A gripper swings on this axle, which itself must not turn: an encoder on the gripper reads its angle against it.

Two tubular outriggers carry the axle. Their outer faces are 124.5 mm either side of the middle, and each has a 14 mm clearance hole. A hub on each inner face seats the axle in a 12 mm hexagon hole; the right one covers 92.2 to 99.5 mm from the middle. The gripper's two bearings and the encoder also have 12 mm hexagon bores. Two of the gripper's cables are tied to the axle between the bearings.

The worst load is the drive gear's tooth force of 1,020 N, square to the axle, 88 mm right of the middle. The gripper and its load add 42 N.

The axle must come out sideways for service, and must not wander in use. Two are needed a year.

Every bore on the axle is a 12 mm hexagon, so plain hexagon bar serves from end to end with no turning. The flats stop it from rotating in the hubs, and so give the encoder a fixed reference.

The gear's force acts about 8 mm from the middle of the right hub, so bending is about 1,020 x 8 = 8.2 N m. The hexagon's section modulus across its corners is 180 mm³, which gives 45 MPa. 7075-T6 aluminium has plenty in hand, and saves two thirds of a steel bar's mass.

The bar is sawn to 249 mm, flush with the outriggers' outer faces. Both ends are faced, chamfered and tapped M5, 11 mm deep. A screw with a washer wider than the 14 mm hole then traps the axle at each end. With the gripper propped, the two cables' ties cut and one screw out, it slides free.

CAD program (FreeCAD, mm):

```python
"""Pivot axle, along z: its left end is on z = 0, and the middle between the outriggers on z = 124.5."""

import math
import FreeCAD as App
import Part
from FreeCAD import Vector

TUBE_W = 25
HEX = 12
PITCH = {3: 0.5, 4: 0.7, 5: 0.8, 6: 1, 8: 1.25}  # ISO coarse threads
MAST_X, STEP = 209.5, 32.5  # the outriggers' own middles lie three steps in from the first figure, 112 from the robot's middle
CARRIAGE_X = MAST_X - 3 * STEP


def outline(points):
    return Part.Face(Part.makePolygon(points + points[:1]))


def hexagon(across):
    corner = across / math.sqrt(3)
    angles = [math.radians(60 * i) for i in range(6)]
    return outline([Vector(corner * math.cos(a), corner * math.sin(a), 0) for a in angles])


def blind(shape, point, direction, d, depth):
    return shape.cut(Part.makeCylinder(d / 2, depth, point, direction))


def tapped(shape, point, direction, d, depth):
    """A blind thread, with three pitches of core hole under it."""
    shape = blind(shape, point, direction, d, depth)
    return blind(shape, point, direction, round(d - PITCH[d], 1), depth + 3 * PITCH[d])


across = HEX
length = 2 * CARRIAGE_X + TUBE_W
thread = 5

corner = across / math.sqrt(3)
shaft = hexagon(across).extrude(Vector(0, 0, length))
end, rise = across / 2 - 0.2, corner - across / 2 + 0.7
profile = outline([
    Vector(0, 0, 0),
    Vector(end, 0, 0),
    Vector(end + rise, 0, rise),
    Vector(end + rise, 0, length - rise),
    Vector(end, 0, length),
    Vector(0, 0, length),
])
shaft = shaft.common(profile.revolve(Vector(0, 0, 0), Vector(0, 0, 1), 360))
shaft = tapped(shaft, Vector(0, 0, length), Vector(0, 0, -1), thread, 2 * thread + 1)
shaft = tapped(shaft, Vector(0, 0, 0), Vector(0, 0, 1), thread, 2 * thread + 1)

result = shaft.removeSplitter()
Part.show(result)
```
